This is the adjustable thigh bar of a powered leg. All heights are measured down from the hip axis, at the shortest setting.

From above comes a 25.5 mm square aluminium tongue, its long edges bevelled 1.5 mm to clear a tube's inside corners, full width from 31 to 262 mm. It has a 7 mm slot from 129 to 253 mm, open through both flanks, inboard and outboard. The bar must slide down it by 100 mm and clamp anywhere, with two M6 screws from inboard and a tapped strip outboard: 34 × 14 mm, 6 mm thick, round ends, holes 18 mm apart.

Below, a knee block with the same 25.5 mm section reaches up to 282 mm and is fixed by M6 cross bolts, also from inboard, at 293 and 315 mm. Its round eye begins at 333 mm.

A user stepping in pulls with 900 N, 86 mm inboard of the bar's axis; the hip drive adds up to 61 N m fore and aft. Two per machine, 600 a year.

Square tube of 30 × 30 × 2 mm is 26 mm inside, so both 25.5 mm tongues slide in with 0.5 mm of play and cannot twist. The inner bead of a welded tube could use up that play, so the tube must be ordered with the bead removed.

The bar runs from 60 to 328 mm, 5 mm short of the knee's eye. Fully extended, its top is at 160 mm and 102 mm of the tongue are still inside.

The clamp screws sit at 132 and 150 mm, so they meet the slot's ends at the two limits of travel. A 34.5 × 14.5 mm window in the outboard wall takes the tapped strip: it can't turn, and the screws pull it straight onto the tongue, which is pressed against the inboard wall.

The window makes this the weakest section. The offset pull gives 900 × 86 = 77 N m, about 60 MPa there; the drive's 61 N m adds some 30. S235 is ample. The tube is sawn and cross drilled 6.6 mm, and only the window is milled.

CAD program (OpenSCAD, mm):

```openscad
// Thigh tube. The hip axis is at z = 0 and the bar hangs along -z, so the brief's heights are negative here; +x is outboard.

$fn = 96;

CLEAR_6 = 6.6;  // clearance hole
TUBE = 28;
WALL = 2;
THIGH = 355;
THIGH_TUBE = 30;
THIGH_TUBE_SPAN = [60, 328];
THIGH_SCREWS = [132, 150];
STRIP_WIDTH = 14;
STRIP_LENGTH = 34;
STRIP_PLAY = 0.5;
KNEE_BOLTS = [62, 40];

THIGH_HOLES = concat(THIGH_SCREWS, [for (b = KNEE_BOLTS) THIGH - b]);


// Cross holes along x, at depths below the hip axis.
module bore(holes, d, length = 2 * TUBE) {
    for (z = holes)
        translate([0, 0, -z])
            rotate([0, 90, 0])
                cylinder(d = d, h = length, center = true);
}

module rounded_rectangle(width, depth, r) {
    offset(r = r)
        square([width - 2 * r, depth - 2 * r], center = true);
}

module box_tube(width, depth, start, end, wall = WALL) {
    translate([0, 0, start])
        linear_extrude(height = end - start)
            difference() {
                rounded_rectangle(width, depth, 2 * wall);
                rounded_rectangle(width - 2 * wall, depth - 2 * wall, wall);
            }
}

// Slot along z, cut from the middle of the tube out through its +x wall.
module strip_slot(length, width, depth) {
    hull()
        for (side = [-1, 1])
            translate([0, 0, side * (length - width) / 2])
                rotate([0, 90, 0])
                    cylinder(d = width, h = depth);
}


size = THIGH_TUBE;
span = THIGH_TUBE_SPAN;
screws = THIGH_SCREWS;

difference() {
    box_tube(size, size, -span[1], -span[0]);
    bore(THIGH_HOLES, CLEAR_6);
    translate([0, 0, -(screws[0] + screws[1]) / 2])
        strip_slot(STRIP_LENGTH + STRIP_PLAY, STRIP_WIDTH + STRIP_PLAY, size);
}
```
